Above a robot vacuum's right wheel, this part closes the chassis well and completes the wheel arm's pivot. Measure from the pivot axis (y rearward, z up) and the well's inner wall (x outboard). The well is 34.9 mm wide, runs from y −15.5 to 95.1 and ends at z 0. The arm's journals are 27.6 mm in the inner wall and 8 mm in the outer. Its round end must stop at z 17.2, above the axle at y 59.8, under 20 N. After 25° of drop its upright 2.8 mm finger must stop centred over the pivot and press a small microswitch. The 65 mm tyre spans x 2.2 to 17.2, axle at z −5.2. A spring pulls forward with 15.6 N from x 28.2, y 81.8, z 23.9. Its other end hooks on the arm's horn, 9 mm wide and 3.5 mm thick (x 26.4 to 29.9), which reaches 28.3 mm from the pivot and swings 12.5° to each side of upright. A cliff sensor's lead passes round the front and outboard edges at z 21 to 24 and must stay off horn and spring. Screw bosses of 6.6 mm end at z 0, at (−7.3, 90.8), (5.2, −22.8) and (42.4, 7.8). The deck lies at z 28.9, open over the tyre to 31.3. Yearly need: 100,000.

The joint runs through the pivot axis, so cover and chassis each form half of both bearings and the arm simply drops in. The bores are 27.85 and 8.3 mm, for 0.25 and 0.3 mm of play. ABS, moulded, is stiff enough, and half-round cradles need no slide.

A flat roof, 2 mm thick with its underside at z 17.2, is the arm's upper stop. The tyre needs more height, so a narrow arched hood rises over it with 1.1 mm of clearance and passes up into the deck's opening. The finger comes through a slot whose rear edge ends the drop. The microswitch lies behind it on a peg and a screw boss. At the horn the slot runs on to 10 mm behind the pivot, and a fence on the roof keeps the lead away.

The spring hooks on a 4 mm post. The pull acts 4.7 mm above the roof. Even without the rib that backs the post, that gives 15.6 × 4.7 / 6.3 mm³ = 12 MPa, safe for ABS. Sockets 1.6 mm deep fit over two of the screw bosses and align the bearing halves before the screws go in.

The model, in CadQuery:

```python
"""Right wheel cover, drawn as the left one and mirrored at the end.

The origin lies on the floor under the robot's middle, with y rearward and z up. The brief's datum is at x 102.8, y -44.8, z 37.7
in the left cover; in the result x changes its sign, so outboard is -x.
"""

import math
import cadquery as cq


def sin(degrees):
    return math.sin(math.radians(degrees))


def cos(degrees):
    return math.cos(math.radians(degrees))


WALL = 2.4
THIN = 2.0
DRAFT = 0.6
CLEAR_D = 3.3
SMALL_BOSS_D = 4.6
SMALL_PILOT_D = 1.7
ROOT_R, SMALL_ROOT_R = 1, 0.7  # inside corners: half of a wall, and half of a boss's or a small piece's wall
DECK_Z = 66.6
DECK_TOP = 69
SWITCH_T, SWITCH_PITCH, SWITCH_HOLE, SWITCH_PRESSED = 5.8, 6.5, 2.2, 5.95
TYRE_R = 32.5
PINION_TEETH = 12
GEAR_TEETH = 48
MODULES = (0.5, 0.7, 0.8)
SHAFTS = [sum(MODULES[:k]) * (PINION_TEETH + GEAR_TEETH) / 2 for k in (1, 2, 3)]
ARM_L, ARM_TILT, ARM_DROP = SHAFTS[-1], 5, 25
HOOD_R = TYRE_R + 2.9
AXLE_Y = 15
PIVOT_Y, PIVOT_Z = AXLE_Y - ARM_L * cos(ARM_TILT), TYRE_R + ARM_L * sin(ARM_TILT)
CASE_X = 120.8
CASE_RIM = 11.9
WHEEL_CASE = [(0, 14.2), (SHAFTS[1], 20), (ARM_L, 22.4)]
TRUNNION_D = 8
CRADLE_D = 27.85
TRUNNION_CRADLE_D = TRUNNION_D + 0.3
HORN_L, HORN_T, FINGER_T = 24.5, 3.5, 2.8
WELL, WELL_CORNER = (102.8, 137.7, AXLE_Y - 75.3, AXLE_Y + 35.3), 5
COVER_SCREWS, COVER_BOSS_D, COVER_SOCKET_D = [(95.5, 46), (108, -67.6), (145.2, -37)], 6.6, 9.4  # sockets on the first two bosses locate the cover
COVER_ROOF = TYRE_R + WHEEL_CASE[-1][1]
SPRING_X = CASE_X + CASE_RIM - HORN_T / 2
SPRING_POST_Y = AXLE_Y + 22
SPRING_Z = PIVOT_Z + HORN_L * cos(ARM_DROP / 2)
DROP_SWITCH_X, DROP_SWITCH_Y = 112, PIVOT_Y + FINGER_T / 2 - 0.2 + SWITCH_PRESSED


def block(x0, x1, y0, y1, z0, z1, r=0, taper=DRAFT):
    """A block from z0 up to z1, narrowing on the way by the taper; r rounds its upright edges."""
    outline = cq.Sketch().rect(x1 - x0, y1 - y0)
    if r:
        outline = outline.vertices().fillet(r)
    return (
        cq.Workplane("XY", origin=((x0 + x1) / 2, (y0 + y1) / 2, z0))
        .placeSketch(outline)
        .extrude(z1 - z0, taper=taper)
    )


def turned(at, *profile):
    """Revolves a profile of (radius, z) about an upright axis."""
    return (
        cq.Workplane("XZ", origin=(at[0], at[1], 0))
        .polyline(profile)
        .close()
        .revolve(360, (0, 0, 0), (0, 1, 0))
    )


def make_left_wheel_cover():
    x0, x1, y0, y1 = WELL
    hood, rib = CASE_X + 0.2, SPRING_POST_Y + 4
    roof = COVER_ROOF + THIN
    gap = 0.25
    skin = THIN - gap

    # outside of the well and of the wheel's hood
    cover = block(x0 - skin, x1 + skin, y0 - skin, y1 + skin, PIVOT_Z, roof, WELL_CORNER + skin)
    hood_arc = (
        cq.Workplane("YZ", origin=(90, 0, 0))
        .moveTo(AXLE_Y - 27, COVER_ROOF)
        .threePointArc((AXLE_Y, TYRE_R + HOOD_R), (AXLE_Y + 27, COVER_ROOF))
        .close()
        .extrude(40)
    )
    cover = cover.union(
        block(x0 - skin, hood + THIN + 0.2, AXLE_Y - 40, AXLE_Y + 40, PIVOT_Z, DECK_TOP).intersect(hood_arc)
    )
    cover = cover.edges(
        cq.selectors.BoxSelector((x0 + 1, AXLE_Y - 30, roof - 0.1), (hood + 4, AXLE_Y + 30, roof + 0.1))
    ).fillet(ROOT_R)

    # screw tabs and their sockets
    tabs = ((2.5, 0, COVER_SOCKET_D), (0, 2.5, COVER_SOCKET_D), (-1.75, 0, 7.5))
    for (x, y), (dx, dy, width) in zip(COVER_SCREWS, tabs):
        cover = cover.union(
            cq.Workplane("XY", origin=(x + dx, y + dy, PIVOT_Z))
            .slot2D(width + 2 * abs(dx + dy), width, 90 if dy else 0)
            .extrude(WALL)
        )
    base = cq.Workplane("XY", origin=(0, 0, PIVOT_Z))
    cover = cover.union(base.pushPoints(COVER_SCREWS[:2]).circle(COVER_SOCKET_D / 2).extrude(-1.6))
    socket_r = (COVER_BOSS_D + 0.2) / 2
    for screw in COVER_SCREWS[:2]:
        cover = cover.cut(
            turned(
                screw,
                (0, PIVOT_Z - 1.6),
                (socket_r + 0.3, PIVOT_Z - 1.6),
                (socket_r, PIVOT_Z - 1.3),
                (socket_r, PIVOT_Z),
                (0, PIVOT_Z),
            )
        )

    # inside of the well and of the hood
    cover = cover.cut(
        block(x0 + gap, x1 - gap, y0 + gap, y1 - gap, PIVOT_Z, COVER_ROOF, WELL_CORNER - gap)
        .faces(">Z")
        .edges()
        .fillet(ROOT_R)
    )
    room_arc = (
        cq.Workplane("YZ", origin=(90, 0, 0))
        .moveTo(AXLE_Y - 26, PIVOT_Z)
        .lineTo(AXLE_Y - 25.2, COVER_ROOF)
        .threePointArc((AXLE_Y, TYRE_R + HOOD_R - 1.8), (AXLE_Y + 25.2, COVER_ROOF))
        .lineTo(AXLE_Y + 26, PIVOT_Z)
        .close()
        .extrude(40)
    )
    room = (
        block(x0 + gap, hood + 0.3, AXLE_Y - 40, AXLE_Y + 40, PIVOT_Z, DECK_TOP)
        .intersect(room_arc)
        .edges("not <Z")
        .fillet(ROOT_R)
    )
    cover = cover.cut(room)

    # screw holes and the arm's cradles
    cover = cover.cut(base.pushPoints(COVER_SCREWS).circle(CLEAR_D / 2).extrude(WALL))
    cover = cover.cut(
        cq.Workplane("YZ", origin=(x0 - 2.4, PIVOT_Y, PIVOT_Z)).circle(CRADLE_D / 2).extrude(WELL_CORNER + 2.4)
    )
    cover = cover.cut(
        cq.Workplane("YZ", origin=(x1 - 1, PIVOT_Y, PIVOT_Z)).circle(TRUNNION_CRADLE_D / 2).extrude(3.4)
    )

    # the spring's hook lies on the gusset
    cover = cover.union(
        cq.Workplane("XY", origin=(SPRING_X, SPRING_POST_Y, roof))
        .circle(2)
        .extrude(DECK_Z - 0.5 - roof, taper=DRAFT)
    )
    cover = cover.union(block(SPRING_X - 0.7, SPRING_X + 0.7, SPRING_POST_Y, y1, roof, SPRING_Z - 0.4))

    # keeps the cliff sensor's lead off horn and spring
    front = [(x0 + 3, y0 + 0.9), (x1 - 3.3, y0 + 0.9), (x1 - 1.9, y0 + 2.3), (x0 + 3, y0 + 2.3)]
    bend = [(x1 - 5.3, y0 + 0.9), (x1 - 3.3, y0 + 0.9), (x1 - 0.5, y0 + 3.7), (x1 - 0.5, y0 + 5.7)]
    side = [(x1 - 1.9, y0 + 2.3), (x1 - 0.5, y0 + 3.7), (x1 - 0.5, AXLE_Y - 46), (x1 - 1.9, AXLE_Y - 46)]
    front, bend, side = [
        cq.Workplane("XY", origin=(0, 0, roof)).polyline(points).close().extrude(DECK_Z - 0.6 - roof, taper=DRAFT)
        for points in (front, bend, side)
    ]
    cover = cover.union(front.union(bend).union(side))

    # rib behind the hood and along the well's side
    cover = cover.union(
        block(hood + 5, x1 - 0.5, rib, rib + 1.4, roof, SPRING_Z - 0.4).union(
            block(x1 - 1.9, x1 - 0.5, AXLE_Y - 43, rib + 1.4, roof, SPRING_Z - 0.4)
        )
    )
    fence_roots = cq.selectors.BoxSelector(
        (x0 + 2, y0 + 0.3, roof - 0.1), (x1 + 0.3, AXLE_Y - 35, roof + 0.1), boundingbox=True
    )
    rib_roots = cq.selectors.BoxSelector(
        (hood + 4, y0 + 0.3, roof - 0.1), (x1 + 0.3, y1 + 0.7, roof + 0.1), boundingbox=True
    )
    cover = cover.edges(fence_roots + rib_roots).fillet(SMALL_ROOT_R)

    # slot for the horn and the finger
    z0, z1 = COVER_ROOF - ROOT_R, roof + ROOT_R
    cover = cover.cut(
        block(x0 + 0.45, SPRING_X + 2.3, PIVOT_Y - 12.6, PIVOT_Y + FINGER_T / 2, z0, z1, taper=0)
    )
    cover = cover.cut(block(SPRING_X - 2.3, SPRING_X + 2.3, PIVOT_Y - 10, PIVOT_Y + 10, z0, z1, taper=0))

    # a peg and a screw boss for the microswitch
    peg = (DROP_SWITCH_X + SWITCH_PITCH / 2, DROP_SWITCH_Y)
    screw = (DROP_SWITCH_X - SWITCH_PITCH / 2, DROP_SWITCH_Y)
    peg_r, tip = (SWITCH_HOLE - 0.1) / 2, roof + SWITCH_T - 1
    cover = cover.union(
        turned(peg, (0, roof), (peg_r, roof), (peg_r, tip - 0.3), (peg_r - 0.3, tip), (0, tip))
    )
    depth = 5.7
    boss_r, pilot_r = SMALL_BOSS_D / 2, SMALL_PILOT_D / 2
    narrowing = depth * sin(DRAFT) / 2
    cover = cover.union(
        turned(
            screw,
            (0, roof),
            (boss_r, roof),
            (boss_r - depth * math.tan(math.radians(DRAFT)), roof - depth),
            (0, roof - depth),
        )
    )
    cover = cover.cut(
        turned(
            screw,
            (0, roof),
            (pilot_r + 0.3, roof),
            (pilot_r + narrowing, roof - 0.3),
            (pilot_r - narrowing, roof - depth),
            (0, roof - depth),
        )
    )
    return cover


result = make_left_wheel_cover().mirror("YZ")
```
